A wall-like steel box holds pilot valves and terminals beside a die that is sprayed wet on every cycle. Its open front needs a removable lid. Datum: the middle of the opening.

- Box: 220 wide and 208 high outside. Lips turn inward round the opening, 17 wide at top and floor and 12 at the sides.
- M4 threads in the lips at (±100, ±94).
- Seal: a foam frame 3 mm thick, glued to the lid and squeezed to 2 mm on the lips.
- Running water must not reach the foam's edge directly.
- An electrician takes the lid off with a screwdriver. The box's painted size may vary by half a millimetre.
- 300 a year.

The foam seals, but it lasts longer if water runs past it, so the lid gets a rim that overlaps the box. I cut it from 1.5 mm DC01 sheet and fold all four sides; paint protects it.

Outside it measures 225 x 213 mm. Less the two walls, that leaves 1 mm of play round the box on every side, enough for paint and folding errors. The rim is 12 mm deep overall. After the sheet and the squeezed foam, 8.5 mm of it covers the box's walls, and drips fall clear of the joint.

The folds also stiffen the flat face, which presses the foam between screws up to 200 mm apart. Four 4.5 mm holes at (±100, ±94) match the threads. Folding alone would leave a hole 3 mm square in each corner, where the bends meet, and at the top water would run through it to the foam's edge. The lid fits either way up, so all four corners are welded shut over the rim's whole depth, and dressed flush to the bends' 3 mm radius before the lid is painted. Inside, they clear a square box corner by 0.8 mm.

CAD program (CadQuery, mm):

```python
"""Valve box lid, about the middle of its outer face, which lies 3.5 mm in front of the opening; z points into the box."""

import cadquery as cq

CLEAR = {3: 3.4, 4: 4.5, 5: 5.5, 6: 6.6, 8: 9, 10: 11, 12: 13.5}  # clearance holes, ISO 273
SHEET = 1.5
BEND_R = 1.5
KNEE = SHEET + BEND_R  # outside radius of a bend

BOX_W = 220
BOX_H = 208
BOX_LID_PLAY, BOX_LID_RIM = 1, 12
BOX_LID_SCREWS = [(a * 100, b * 94) for a in (-1, 1) for b in (-1, 1)]


def tray(width, height, depth):
    """A folded tray, its corners welded shut and dressed to the outside radius of its bends."""
    inside = (
        cq.Workplane("XY", origin=(0, 0, SHEET))
        .box(width - 2 * SHEET, height - 2 * SHEET, depth - SHEET, centered=(True, True, False))
        .edges("|Z or <Z")
        .fillet(BEND_R)
    )
    return (
        cq.Workplane("XY")
        .box(width, height, depth, centered=(True, True, False))
        .edges("|Z or <Z")
        .fillet(KNEE)
        .cut(inside)
    )


def make_valve_box_lid():
    grow = 2 * (SHEET + BOX_LID_PLAY)
    width, height = BOX_W + grow, BOX_H + grow
    lid = tray(width, height, BOX_LID_RIM)  # welded corners keep water off the foam
    screw_holes = cq.Workplane("XY").pushPoints(BOX_LID_SCREWS).circle(CLEAR[4] / 2).extrude(SHEET)
    return lid.cut(screw_holes)


result = make_valve_box_lid()
```
